20,000 a year of a small double pinion for a pipette's counter. It links the volume spindle to the units ring, which must turn three times as fast as the spindle and in the same direction.

It runs free on a fixed steel pin, 1 mm across, 8.4 mm from the spindle's axis. Both gears that it meshes with are centred on the spindle. Heights in mm from the drive gear's underside:
- Drive gear: 48 teeth, module 0.3, tip radius 7.4, from 0 to 1.9.
- Units ring's gear: 32 teeth, module 0.35, from 2.0 to 3.2. Above it the ring widens to a radius of 7.4.
- Frame deck under the pinion: −0.2.
- Handle wall: 11.7 from the spindle's axis.

The load is the counter's light drag. It gets no oil, and goes through the autoclave at 121 °C.

The two centre distances settle the teeth. Against the drive gear, 8.4 − 7.2 leaves a pitch radius of 1.2 mm, or 8 teeth of module 0.3. Against the units ring, 8.4 − 5.6 leaves 2.8 mm, or 16 teeth of module 0.35. The ratio is 48/8 × 16/32 = 3, as asked.

Both gears are one piece, so they cannot slip on each other. The small one is 2.1 mm high, which lets the large one pass over the drive gear that it overhangs. The whole is 3.2 mm high. The deck and the wide part of the units ring keep it in place along the pin.

The bore is 1.08 mm, to run on the 1 mm pin. Only 0.43 mm of wall is left between it and the small gear's tooth roots, so I use PEEK: it is tough in thin sections, runs dry on steel and stands the steam. It is moulded with the parting under the larger gear.

CAD program (CadQuery, mm):

```python
"""Lay pinion. z = 0 is its own underside, which sits 0.1 mm below the drive gear's."""

import cadquery as cq

GEAR_TOP = 1.2
DRIVE_FACE = 1.9
LAY_IN = (8, 0.97, [(0.8, 0.22), (1.2, 0.25), (1.4, 0.18), (1.55, 0.08)])
LAY_OUT = (16, 2.33, [(2.2, 0.28), (2.8, 0.25), (3.1, 0.11)])  # module 0.35
PIN_HOLE = 1.08


def gear(z, height, teeth, root, tooth):
    """A disc with its teeth."""
    plane = cq.Workplane("XY", origin=(0, 0, z))
    body = plane.circle(root).extrude(height)
    outline = [(r, -w) for r, w in tooth] + tooth[::-1]
    blade = plane.polyline(outline).close().extrude(height, combine=False)
    for k in range(teeth):
        body = body.union(blade.rotate((0, 0, 0), (0, 0, 1), k * 360 / teeth))
    return body


# Turns the units ring three times as fast as the spindle: 100 ul a turn, a figure a click
step = DRIVE_FACE + 0.1
pinion = gear(0, step + 0.1, *LAY_IN).union(gear(step + 0.1, GEAR_TOP - 0.1, *LAY_OUT))
pin_hole = cq.Workplane("XY").circle(PIN_HOLE / 2).extrude(step + GEAR_TOP)

result = pinion.cut(pin_hole)
```
